- Carries a robot's tilting face (1.6 kg) on top of its neck, and supports the rear hood.
- Datum: middle of the tilt axis; x right, y up, z forward.
- Neck socket: upright axis at z = -75, bore 34.6 mm, mouth at y = -93, 30.5 mm deep, with a 4.4 mm keyway in front. An M5 thumb screw from the left clamps the foot 15 mm below the mouth. Leads rise through it.
- Servo, on the left: case 40.4 x 20 mm, ear holes 49.5 x 10 mm, shaft 10.1 mm from the case's end. Its horn ends 17.6 mm from the ears' seat. Its flat lead, 3.9 mm wide, leaves the case's front end.
- Face cradle: meets the horn at x = -38.6. Its right cheek, with a bearing, starts at x = 22.5. It needs an M5 pivot screw on the axis and an M5 stop screw 30 mm behind.
- Hood: inner face at z = -124.2, M4 screws at (±18, 4) and (±18, -50).
- Loads: 60 N push on the face, up to 160 mm above the tilt axis; 2 N m from the servo.
- 40 a year.

Socket, servo, pivot and hood all meet here in different directions. Printed in PA12 powder, that is one piece, without tools or supports; milled or folded it would be several.

The body is a yoke 42 mm wide with 7 mm cheeks. The left one has the servo's window, which puts the horn at the cradle's seat. The window's notches for the lead are 5 mm high, so that the flat lead passes as the case goes in; at 3 mm they would be 0.9 mm too low and pinch it. The right one has two bosses, 10 mm long, with melted-in M5 inserts for pivot and stop. It leaves the cradle's cheek 1.5 mm of room.

A round foot, 34 mm across and 30 mm long, slides into the neck's socket with 0.6 mm of play, and a 4 mm key keeps the face pointing forward. The socket's thumb screw keeps the foot from lifting out. Its 25 mm bore lets the leads rise between the cheeks, which are open above. A 60 N push at the face's top bends the foot's root by 60 × 253 / 2,731 mm³ = 6 MPa, little for nylon.

The cheeks run back to the hood, where four bosses hold M4 inserts.

The part in build123d (millimetres):

```python
"""Servo mount."""

from build123d import *

NECK_Y = -35
NECK_TOP_Z = 1208
NECK_KEY_W, NECK_KEY_L = 4, 12
HEAD_Y = -110
HEAD_Z = 1345
HOOD_H = 125
HOOD_T = 1.8
HOOD_GAP = 1
HOOD_SCREWS = [(x, y) for x in (-18, 18) for y in (4, -50)]
NECK_AT = HEAD_Y - NECK_Y
FOOT_D = 34
FOOT_DEEP = 30
SOCKET_SEAT = NECK_TOP_Z - HEAD_Z
SOCKET_TOP = SOCKET_SEAT + 14 + FOOT_DEEP
YOKE_W = 42
YOKE_T = 7
TILT_STOP_R = 30
TILT_BOLTS = [(0, 0), (TILT_STOP_R, 0)]  # pivot and stop
SERVO_CL = 40.4  # case length
SERVO_W = 20  # case width
SERVO_HX = 49.5  # pitch of the ear holes along the case
SERVO_HY = 10  # pitch of the ear holes across the case
SERVO_AX = 10.1  # output's axis from the nearer end of the case
CLEAR = {3: 3.4, 4: 4.5, 5: 5.5, 6: 6.6, 8: 9}
X, Y, Z = Vector(1, 0, 0), Vector(0, 1, 0), Vector(0, 0, 1)


def pierce(plane, points, diameter, depth):
    """Holes from a plane along its z."""
    with BuildSketch(plane) as holes:
        with Locations(*points):
            Circle(diameter / 2)
    extrude(holes.sketch, amount=depth, dir=plane.z_dir, mode=Mode.SUBTRACT)


def along_neck(y):
    """A plane on the neck's axis at height y in the head, with z upward and y backward."""
    return Plane((0, y, NECK_AT), x_dir=X, z_dir=Y)


def sideways(x):
    """A plane across the tilt axis, with x backward, y up and z to the right."""
    return Plane((x, 0, 0), x_dir=-Z, z_dir=X)


HOOD_BACK = HOOD_GAP + HOOD_H - HOOD_T
SERVO_MID = SERVO_CL / 2 - SERVO_AX
SERVO_SCREWS = [(SERVO_MID + x, y) for x in (-SERVO_HX / 2, SERVO_HX / 2) for y in (-SERVO_HY / 2, SERVO_HY / 2)]  # backward and up

half, neck = YOKE_W / 2, -NECK_AT
with BuildPart() as mount:
    with BuildSketch(sideways(-half)):
        Polygon((-19.5, 14), (-19.5, -14), (neck - 23, SOCKET_TOP), (neck + 25, SOCKET_TOP), (HOOD_BACK, -60), (HOOD_BACK, 14), align=None)
        fillet(vertices().group_by(Axis.X)[0], 3)
    extrude(amount=YOKE_W)
    with BuildSketch(sideways(YOKE_T - half)):  # open between the cheeks, but for a floor and a front web
        Polygon((-30, 20), (-30, -15), (-12, -15), (neck - 19, SOCKET_TOP + 8), (130, SOCKET_TOP + 8), (130, 20), align=None)
    extrude(amount=YOKE_W - 2 * YOKE_T, mode=Mode.SUBTRACT)
    with BuildSketch(sideways(-half)):
        Polygon((48, 2), (28, -26), (62, -68), (92, -68), (96, 2), align=None)
        fillet(vertices(), 8)
    extrude(amount=YOKE_W, mode=Mode.SUBTRACT)
    with BuildSketch(Plane.XY.offset(-HOOD_BACK)):  # the hood's bosses
        with Locations(*HOOD_SCREWS):
            Circle(5.5)
    extrude(amount=12)
    pierce(Plane.XY.offset(-HOOD_BACK), HOOD_SCREWS, 5, 9)  # M4 inserts
    with BuildSketch(along_neck(SOCKET_TOP)):
        Circle(FOOT_D / 2)
    extrude(amount=-FOOT_DEEP)
    chamfer(mount.edges().group_by(Axis.Y)[0], 1)
    with BuildSketch(along_neck(SOCKET_TOP)):
        with Locations((0, -FOOT_D / 2)):
            Rectangle(NECK_KEY_W, 4)
    extrude(amount=-NECK_KEY_L)
    pierce(along_neck(SOCKET_TOP - FOOT_DEEP), [(0, 0)], 25, FOOT_DEEP + 10)
    with BuildSketch(sideways(-half)):  # standard servo window, with a notch for the lead
        with Locations((SERVO_MID, 0)):
            Rectangle(SERVO_CL + 0.5, SERVO_W + 0.5)
            Rectangle(SERVO_CL + 4, 5)  # the flat lead is 3.9 wide
    extrude(amount=YOKE_T, mode=Mode.SUBTRACT)
    pierce(sideways(-half), SERVO_SCREWS, 2.3, YOKE_T)
    with BuildSketch(sideways(half)):  # bosses for pivot and stop
        with Locations(*TILT_BOLTS):
            Circle(6)
    extrude(amount=-YOKE_T - 3)
    pierce(sideways(half - 8), TILT_BOLTS, 6, 8)  # M5 inserts
    pierce(sideways(half - YOKE_T - 3), TILT_BOLTS, CLEAR[5], YOKE_T)

result = mount.part
```
